- Hangs a 1.5 kg syringe pump on a frame post. 50 a year.
- Datum: the syringe's axis and the underside of the pump's body; x right, y rear, z up.
- Pump: flat left face at x = -25, with M3 threads 6 mm deep at y = 37.8 and 63.2, z = 3 and 78.
- Post: 30 mm square, centred on x = -45, front face at y = 27, so its side is 5 mm from the pump. A slot in the front takes M4 nuts at any height.
- A sensor board's screw heads stand 1.9 mm out of the pump's left face. The board covers y = 25 to 45.5 and z = 29 to 39.
- Load: 15 N, acting about 45 mm from the post's centre. Pumping forces stay inside the pump.
- Indoors, 15 to 30 °C.

Only 5 mm separate pump and post, so the bracket is a 5 mm cheek in that gap, with two ears turned onto the post's front. Two of the pump's four screws end up hidden between pump and post. Their heads must lie flush, so all four are countersunk M3, and the pump is screwed on before it is hung.

Three countersunk M4 screws hold the ears, the outermost 60 mm apart. The pump's weight turns the bracket with 15 N × 45 mm = 675 N mm, or 11 N across that distance. PA12 is strong enough, and sintering makes cheek, ears and countersinks in one go without a tool, which suits 50 a year.

A pocket 2.4 mm deep clears the sensor's screw heads by 0.5 mm and leaves 2.6 mm of wall.

The part in CadQuery (millimetres):

```python
"""Pump bracket."""

import cadquery as cq

PROFILE = 30
PUMP_Y = -27
BODY_LEFT = -25
BODY_FRONT = 15
DECK_T = 6
BODY_R = 6
MOUNT_Y = (37.8, 37.8 + 25.4)  # four M3 on 25.4 x 75
MOUNT_Z = (DECK_T / 2, DECK_T / 2 + 75)
FIN_FRONT = 30.5
SCALE_W = 4
READER_Y, READER_Z = FIN_FRONT + SCALE_W / 2, 34
SENSOR_FROM = -7.5
SENSOR_TO = 13
SENSOR_H = 10
BRACKET_T, BRACKET_LOW, BRACKET_TOP, BRACKET_BACK = 5, -1.5, 83.5, 70
EAR_W, EAR_R, EARS, EAR_SCREW_Z = 25, 2, ((5.5, 32), (43.5, BRACKET_TOP)), (14.5, 52.5, 74.5)
EAR_SCREW_X, EAR_Y = BODY_LEFT - BRACKET_T - PROFILE / 2, -PUMP_Y - BRACKET_T
RELIEF_DEEP = 2.4  # clears the reader


def slab(plane, at, w, h, r, amount):
    """A rounded rectangle, extruded from a plane."""
    outline = cq.Sketch().rect(w, h).vertices().fillet(r)
    return plane.center(*at).placeSketch(outline).extrude(amount)


def countersink(body, plane, spots, m):
    """For an ISO 10642 head."""
    head, clear = 2.24 * m, {3: 3.4, 4: 4.5}[m]
    return body.copyWorkplane(plane).pushPoints(spots).cskHole(clear, head, 90)


outside = BODY_LEFT - BRACKET_T
bracket = (
    cq.Workplane("XY")
    .box(BRACKET_T, BRACKET_BACK - BODY_FRONT, BRACKET_TOP - BRACKET_LOW, centered=False)
    .translate((outside, BODY_FRONT, BRACKET_LOW))
    .edges("|X and >Z")
    .fillet(BODY_R)
)
for low, high in EARS:
    ear = (
        cq.Workplane("XY")
        .box(EAR_W, BRACKET_T, high - low, centered=False)
        .translate((outside - EAR_W, EAR_Y, low))
        .edges("|Y and <X")
        .fillet(EAR_R)
    )
    bracket = bracket.union(ear)

bracket = countersink(
    bracket,
    cq.Workplane("XZ", origin=(0, EAR_Y, 0)),
    [(EAR_SCREW_X, z) for z in EAR_SCREW_Z],
    4,
)
bracket = countersink(
    bracket,
    cq.Workplane("ZY", origin=(outside, 0, 0)),
    [(z, y) for y in MOUNT_Y for z in MOUNT_Z],
    3,
)
bracket = bracket.cut(
    slab(
        cq.Workplane("YZ", origin=(BODY_LEFT, 0, 0)),
        (READER_Y + (SENSOR_FROM + SENSOR_TO) / 2, READER_Z),
        SENSOR_TO - SENSOR_FROM + 2,
        SENSOR_H + 2,
        1,
        -RELIEF_DEEP,
    )
)

result = bracket
```
